All cables and air lines of a robot enter through one plate at the back of its base. Datum: plate centre, seen from outside, x right, y up, mm.
- The base has a flat face 112 wide, reaching 85 above the datum, with an opening 84 × 140.
- M4 threads at (±47.5, ±75.5) and (±47.5, 0).
- It carries two M25 round receptacles (flange Ø32, nut 30 across flats), one 9-pin and one 15-pin D-sub socket (31 and 39 long, screws 25 and 33.3 apart), four M12 air fittings (14 across flats) and an M4 earth terminal.
- Every nut must be reached from behind and clear the opening's edge.
- Plugs are pushed and pulled with up to 100 N. Dry factory.
- Yearly need: 800.

Nine port openings in one flat sheet call for laser cutting. DC01 steel, zinc plated, gives the earth terminal a conducting seat. At 2 mm thick the plate bends about 0.1 mm under a 100 N plug force across the 84 mm opening.

The outline is 106 × 162 mm, which covers the opening by 11 mm on every side and takes all six screws.

The two heavy receptacles sit side by side at y −26, 40 mm apart, so 8 mm remain between their flanges. The D-sub sockets lie in one row at y 10, with 4 mm between them. The air fittings form a block of four above, on 20 × 19 mm centres. The earth terminal is at the bottom, at (20, −60). All nuts stay inside the opening. Each D-sub has a rectangular window crossed by a slot that takes both of its screws.

CAD program (CadQuery, mm):

```python
"""Connector plate."""

import cadquery as cq

M4_CLEAR = 4.5


def grid(dx, dy, x=0, y=0):
    return [(x + i * dx / 2, y + j * dy / 2) for i, j in ((1, 1), (-1, 1), (-1, -1), (1, -1))]


PLATE_W = 106
PLATE_H = 162
PLATE_T = 2
PLATE_SCREWS = grid(95, 151) + [(-47.5, 0), (47.5, 0)]
DSUB_9, DSUB_15 = (19.5, 25), (27.8, 33.3)  # D-sub shells E and A: shell, screws
BULKHEAD, RECEPTACLE = 12, 25  # M12 x 1 and M25 x 1.5
PLATE_AIR_6, PLATE_AIR_4, PLATE_DSUBS = [(-10, 33), (10, 33)], [(-10, 52), (10, 52)], [(-21, 10), (18, 10)]
PLATE_POWER, PLATE_SIGNAL, PLATE_EARTH = (20, -26), (-20, -26), (20, -60)


def slab(length, width, r, thickness, x=0, y=0):
    return cq.Workplane("XY", origin=(x, y, 0)).rect(length, width).extrude(thickness).edges("|Z").fillet(r)


def panel(plate, thickness, screws, holes, dsubs):
    plate = plate.pushPoints(screws).circle(M4_CLEAR / 2).cutBlind(thickness)
    for d, points in holes:
        plate = plate.pushPoints(points).circle(d / 2).cutBlind(thickness)
    for (shell, spacing), (x, y) in dsubs:
        opening = slab(shell, 11, 2, thickness, x, y)
        slot = cq.Workplane("XY", origin=(x, y, 0)).slot2D(spacing + 3.2, 3.2).extrude(thickness)
        plate = plate.cut(opening.union(slot))
    return plate


holes = [(BULKHEAD + 0.3, PLATE_AIR_6 + PLATE_AIR_4), (RECEPTACLE + 0.3, [PLATE_POWER, PLATE_SIGNAL]), (M4_CLEAR, [PLATE_EARTH])]

result = panel(slab(PLATE_W, PLATE_H, 4, PLATE_T), PLATE_T, PLATE_SCREWS, holes, zip((DSUB_9, DSUB_15), PLATE_DSUBS))
```
